A Ø37 ball sits on a toy robot's head like an antenna, and this stalk joins the two. Toddlers will grab the ball: allow 90 N on it in any direction. Heights are along the stalk's axis from the head's outer skin. The head is split through that axis and closes round the stalk. Its wall has flats at −3.9 and −0.8, a Ø10.9 hole between them with a keyway 2.1 wide and 13.1 across, and a Ø13.3 clearance above. The ball's centre is at 21. It too is in two halves, with a Ø13.3 opening below; inside, a Ø4.8 boss crosses the centre, and the halves leave 3.8 mm between their inner faces there. The stalk must neither turn nor pull out. One is needed per toy, 60,000 a year.

Both neighbours close round the stalk, so its shape alone can hold it: a flange inside the head, a Ø13 collar outside, and a round neck between. It is moulded in ABS.

- **Neck.** Ø10.6 with a 6.2 mm bore, to keep the walls even. For 90 N across the ball it sees at most 90 × 25.1/103 = 22 MPa, and 0.4 mm radii ease its corners.
- **Keys.** Two, 2 mm wide, fill the keyway and stop it turning.
- **Eye.** A 3.6 mm web ends in a Ø10.6 eye round the ball's boss, so the ball can't be drawn off.
- **Web.** It is 9 mm wide, with a rib fore and aft. If the eye took the whole load, its root would see about 24 MPa; the collar in the ball's opening shares it. Sharp corners where the web's narrow edges meet the collar would multiply that stress locally, so 1 mm radii ease them.

These stresses suit a short pull, and I would test the stalk first among the head's parts.

The model, in build123d:

```python
"""Thick stalk."""

import math
from build123d import *

WALL = 3
DRAFT, FINE = 1.0, 0.7  # degrees: usual, and on ribs
GAP = 0.15  # round the ball's boss, and under the collar
SCREW, SMALL = 2.6, 2.2  # tapping screws
BOSS = {SCREW: 5.5, SMALL: 4.8}
RED = (37, 13, 21)
STALK_WEB = 3.6
STALK_WEB_W = 9
STALK_ROOT = 1  # the radius where the web's narrow edges meet the collar
STALK_TOP = 7.2
STALK_EYE = 10.6
STALK_STEP, STALK_WALL, STALK_KEY = 1.2, 2.2, 2  # the round neck in the head's wall, and the keys that stop it turning
STALK_LANDS = (-WALL - 0.9, -0.8)  # two flats of that wall, which the stalk's flange and collar grip
STALK_FLANGE = (-WALL - 4, STALK_LANDS[0] - 0.2)
SIDES = (-1, 1)


def fore(y):
    """The sketch plane square to y, with x to the right and z up."""
    return Plane.XZ.offset(-y)


def level(z):
    return Plane.XY.offset(z)


def polar(radius, degrees, about=(0, 0)):
    return about[0] + radius * math.cos(math.radians(degrees)), about[1] + radius * math.sin(math.radians(degrees))


def contour(circles):
    """Lines and arcs anticlockwise round circles (u, v, r); a negative r is a hollow corner."""
    def wire(grow=0.0):
        ring = [(u, v, r + grow) for u, v, r in circles]
        pairs = list(zip(ring, ring[1:] + ring[:1]))
        normals = [math.degrees(math.atan2(b[1] - a[1], b[0] - a[0]) - math.acos((a[2] - b[2]) / math.dist(a[:2], b[:2]))) for a, b in pairs]
        edges = []
        for k, (a, b) in enumerate(pairs):
            start, end = normals[k - 1], normals[k]
            turn = (end - start) % 360 if a[2] > 0 else -((start - end) % 360)
            edges.append(Edge.make_three_point_arc(*(polar(a[2], start + turn * t, a) for t in (0, 0.5, 1))))
            edges.append(Edge.make_line(polar(a[2], end, a), polar(b[2], end, b)))
        return Wire(edges)
    return wire


def oblong(at, w, h, r=None):
    """A rectangle with round corners; without r, a slot with round ends."""
    if r is None:
        r = min(w, h) / 2
        return contour([(at[0] + s * (w / 2 - r), at[1] + s * (h / 2 - r), r) for s in SIDES])
    return contour([(at[0] + a * (w / 2 - r), at[1] + b * (h / 2 - r), r) for a, b in ((1, -1), (1, 1), (-1, 1), (-1, -1))])


def slab(outline, a, b, draft=DRAFT, grow=0.0, on=fore):
    """The outline at level a, drawn to level b and narrowing on the way by the draft."""
    start = on(a) * outline(grow)
    if not draft:
        return Solid.extrude(Face(start), on(b).origin - on(a).origin)
    return Solid.make_loft([start, on(b) * outline(grow - math.tan(math.radians(draft)) * abs(b - a))], ruled=True)


def peg(at, d, a, b, draft=FINE, on=fore, start=53):
    """A round of diameter d at level a, drawn to level b. Its circle begins at the angle start."""
    base = Plane(on(a).from_local_coords(at), x_dir=on(0).from_local_coords(polar(1, start)), z_dir=on(b).origin - on(a).origin)
    if not draft:
        return Solid.make_cylinder(d / 2, abs(b - a), base)
    return Solid.make_cone(d / 2, d / 2 - math.tan(math.radians(draft)) * abs(b - a), abs(b - a), base)


def stalk_bore(ball):
    return peg((0, 0), ball[1] - 2 * (STALK_STEP + STALK_WALL), STALK_FLANGE[0], STALK_TOP - STALK_WALL, DRAFT, level)


ball = RED

_, d, high = ball
neck, (bottom, under), over = d / 2 - STALK_STEP, STALK_FLANGE, STALK_LANDS[1] + GAP
with BuildPart() as stalk:
    with BuildSketch(Plane.XZ) as section:  # the flange inside the head, the neck, and the collar that shows
        Polygon((0, bottom), (d / 2 + 1, bottom), (d / 2 + 1, under), (neck, under + 0.05), (neck, over - 0.05), (d / 2, over),
                (d / 2, STALK_TOP), (0, STALK_TOP + 0.1), align=None)
        fillet([v for v in section.vertices() if abs(v.X - neck) < 0.01], 0.4)
    revolve(axis=Axis.Z)
    with BuildSketch(Plane.XZ) as web:  # web and eye
        with Locations((0, STALK_TOP - 1)):
            Rectangle(STALK_WEB_W, high - STALK_TOP + 1, align=(Align.CENTER, Align.MIN))
            Rectangle(STALK_WEB_W + 2 * STALK_ROOT + 0.4, 1, align=(Align.CENTER, Align.MIN))  # a foot inside the collar, from which the radii rise
        with Locations((0, high)):
            Circle(STALK_EYE / 2)
        fillet([v for v in web.vertices() if abs(v.Y - STALK_TOP) < 0.01 and abs(v.X) < STALK_WEB_W / 2 + 0.1], STALK_ROOT)
        with Locations((0, high)):
            Circle(BOSS[SMALL] / 2 + GAP, mode=Mode.SUBTRACT)
    extrude(amount=STALK_WEB / 2, both=True)
    rib = contour([(0, STALK_TOP - 1, 1.2), (0, high - STALK_EYE / 2 - 0.7, 1.2)])  # braces the web fore and aft
    add([slab(rib, 0, half * (d / 2 - 0.3), FINE) for half in SIDES])
    add(slab(oblong((0, 0), d - 0.3, STALK_KEY, 0.2), under - 0.5, over + 0.5, 0, on=level))
    add(stalk_bore(ball), mode=Mode.SUBTRACT)

result = stalk.part
```
